The frame is the middle of a servo motor's housing and holds the stator core. Datum: its rear joint face on the motor's axis, z forward.

- The joint faces are 46 mm apart.
- The steel core is 116.09 mm across, enters from the rear and lies from z = 4 to 43. It passes on 13.8 N m and its heat, with the frame at 90 °C or more.
- Bracket spigots, each 2.8 mm long: 116.05 mm at the rear, 115.05 in front. Each joint has an O-ring of 1.5 mm cord round its spigot.
- Each bracket brings four M6 bolts at (33, 58.5) and its quarter turns. They reach 13.7 mm past the joint.
- Four M8 screws with 16 mm washers pass outside, at 45° on a 145 mm circle.
- Everything stays inside a 130 mm square.
- Hose spray outside; 20,000 a year.

The section can stay constant over the length, so I extrude it in 6063-T6, saw it, and bore and tap it. A barrel of 61.5 mm radius leaves 3.5 mm of wall over the core. Lugs up to 64.5 mm hold the M6 threads, 16 mm deep. In the corners the radius is 64 mm, which clears the M8 washers by 0.5 mm.

The core is 0.09 mm larger than its 116 mm bore, and the frame is shrunk on. That grip ends near 90 °C, because aluminium grows more than steel. So two 4.5 mm lands centre the core, and a recess 0.1 mm deep between them takes epoxy. Its 10,200 mm² carry 238 N at peak torque, or 0.02 MPa.

The bore steps down to 115 mm at z = 43, which stops the core. The seated core opens both end bores by about 0.06 mm, so free bores of 116 and 115 mm suit the spigots. Recesses 2 mm wide and 1.15 mm deep squeeze the O-rings.

CAD program (build123d, mm):

```python
"""Frame. z runs forward from the rear joint face.

Only the stations Z_... are measured from the motor's mounting face, 18.5 ahead of the front joint face; forward is positive.
"""

from math import cos, hypot, radians, sin, sqrt, tan
from build123d import *

FRONT_L = 18.5
FRAME_L = 46
Z_FRAME = -FRONT_L
Z_REAR = Z_FRAME - FRAME_L
BARREL_R, CHANNEL_R = 61.5, 64                      # the frame between its lugs, and in its corners
LUG_TOP, LUG_IN, LUG_OUT = 64.5, 25.5, 38
GROOVE_AT, GROOVE_W = (29.6, 34.7), 2.8
GROOVE_DEPTH, BOLT_GROOVE_DEPTH = 3, 1              # depths
BOLT_AT = (33, 58.5)                                # M6, in one lug of each side, from both ends
BOLT_D = 6
GLAND_DEPTH = 1.15
GLAND_W = 2
SHEET, SHEETS = 0.5, 78                             # each stack is gauged to length within one sheet
STACK = SHEET * SHEETS
Z_STACK = Z_FRAME - 3                               # front face of the core, whose rear end stops 1.2 short of the rear spigot
STATOR_D = 116
BOND_D, BOND_LAND, BOND_RAMP = 116.2, 4.5, 1
FRAME_SHOULDER_D = 115


def turn(point, angle):
    """A point (with its corner radius, if it has one) turned about the origin."""
    a = radians(angle)
    return (point[0] * cos(a) - point[1] * sin(a), point[0] * sin(a) + point[1] * cos(a), *point[2:])


def around(points, count):
    """The points repeated at even angles about the origin."""
    return [turn(p, k * 360 / count) for k in range(count) for p in points]


def lean(length, angle):
    return length * tan(radians(angle))


def round_corners(sketch, corners):
    """The sketch's face with a fillet at each corner given as (x, y, radius)."""
    face = sketch.face()
    for radius in {c[2] for c in corners if len(c) > 2}:
        spots = [c for c in corners if c[2:] == (radius,)]
        face = face.fillet_2d(radius, [v for v in face.vertices() if any(hypot(v.X - c[0], v.Y - c[1]) < 1e-4 for c in spots)])
    return face if face.normal_at().Z > 0 else -face


def outline(corners, plane=Plane.XY):
    """A polygon; a corner is (x, y) or (x, y, radius)."""
    with BuildSketch() as sketch:
        Polygon(*[c[:2] for c in corners], align=None)
    return plane * round_corners(sketch.sketch, corners)


def section(corners):
    """Half a section through the axis; a corner is (r, z) or (r, z, radius)."""
    return outline(corners, Plane.XZ)


def level(z, way=1):
    """A plane square to the axis that looks along +z or -z."""
    return Plane((0, 0, z), x_dir=(1, 0, 0), z_dir=(0, 0, way))


def barrel_outline(grow=0, top=LUG_TOP):
    """The frame's outline: a barrel with two lugs to a side and a bolt channel in each corner."""
    barrel, channel, inner, outer = BARREL_R + grow, CHANNEL_R + grow, LUG_IN - grow, LUG_OUT + grow
    foot, root = sqrt(barrel ** 2 - inner ** 2), sqrt(channel ** 2 - outer ** 2)
    side = [(outer, root, 1), (outer, top, 0.8), (inner, top, 0.8), (inner, foot, 3),
            (-inner, foot, 3), (-inner, top, 0.8), (-outer, top, 0.8), (-outer, root, 1)]
    corners = around(side, 4)
    with BuildSketch() as sketch:
        with BuildLine():
            for k, (a, b) in enumerate(zip(corners, corners[1:] + corners[:1])):
                if k % 4 == 3:
                    RadiusArc(a[:2], b[:2], -hypot(*a[:2]))
                else:
                    Line(a[:2], b[:2])
        make_face()
    return round_corners(sketch.sketch, corners)


def frame_outline():
    """The extrusion's outside: the barrel outline with two grooves in each lug."""
    with BuildSketch() as sketch:
        add(barrel_outline())
        for side, depth in ((1, BOLT_GROOVE_DEPTH), (-1, GROOVE_DEPTH)):
            with PolarLocations(0, 4):
                with Locations(*[(side * x, LUG_TOP) for x in GROOVE_AT]):
                    RectangleRounded(GROOVE_W, 2 * depth, 0.8, mode=Mode.SUBTRACT)
    return sketch.sketch.face()


def tapped_hole(d, pitch, thread, drilled, plane):
    """A blind tapped hole that enters against the plane's normal: thread, tap drill and drill point."""
    core = (d - pitch) / 2
    with BuildPart() as hole:
        revolve(section([(0, 1), (d / 2, 1), (d / 2, -thread), (core, -thread), (core, -drilled),
                         (0, -drilled - lean(core, 20))]), Axis.Z)
    return plane.location * hole.part


FRONT_BOLTS = around([BOLT_AT], 4)
BOLT_TAP = (BOLT_D, 1, 16, 19)


def gland(r, z, way):
    """An O-ring's recess in the mouth of a bore of radius r at z; the bore runs on along way."""
    return [(r + GLAND_W, z), (r + GLAND_W, z + way * GLAND_DEPTH), (r + 0.3, z + way * GLAND_DEPTH), (r, z + way * (GLAND_DEPTH + 0.3))]


FRAME_SHOULDER = Z_STACK - Z_REAR
FRAME_BORE = [*gland(STATOR_D / 2, 0, 1), (STATOR_D / 2, FRAME_SHOULDER), (FRAME_SHOULDER_D / 2, FRAME_SHOULDER),
              *gland(FRAME_SHOULDER_D / 2, FRAME_L, -1)[::-1]]
BOND_FROM, BOND_TO = FRAME_SHOULDER - STACK + BOND_LAND, FRAME_SHOULDER - BOND_LAND
BOND_RECESS = [(STATOR_D / 2, BOND_FROM), (BOND_D / 2, BOND_FROM + BOND_RAMP), (BOND_D / 2, BOND_TO - BOND_RAMP), (STATOR_D / 2, BOND_TO)]

with BuildPart() as frame:
    extrude(frame_outline(), FRAME_L)
    revolve(section([(0, 0), *FRAME_BORE[:4], *BOND_RECESS, *FRAME_BORE[4:], (0, FRAME_L)]), Axis.Z, mode=Mode.SUBTRACT)
    with Locations(*FRONT_BOLTS):
        add([tapped_hole(*BOLT_TAP, end) for end in (level(0, -1), level(FRAME_L))], mode=Mode.SUBTRACT)

result = frame.part
```
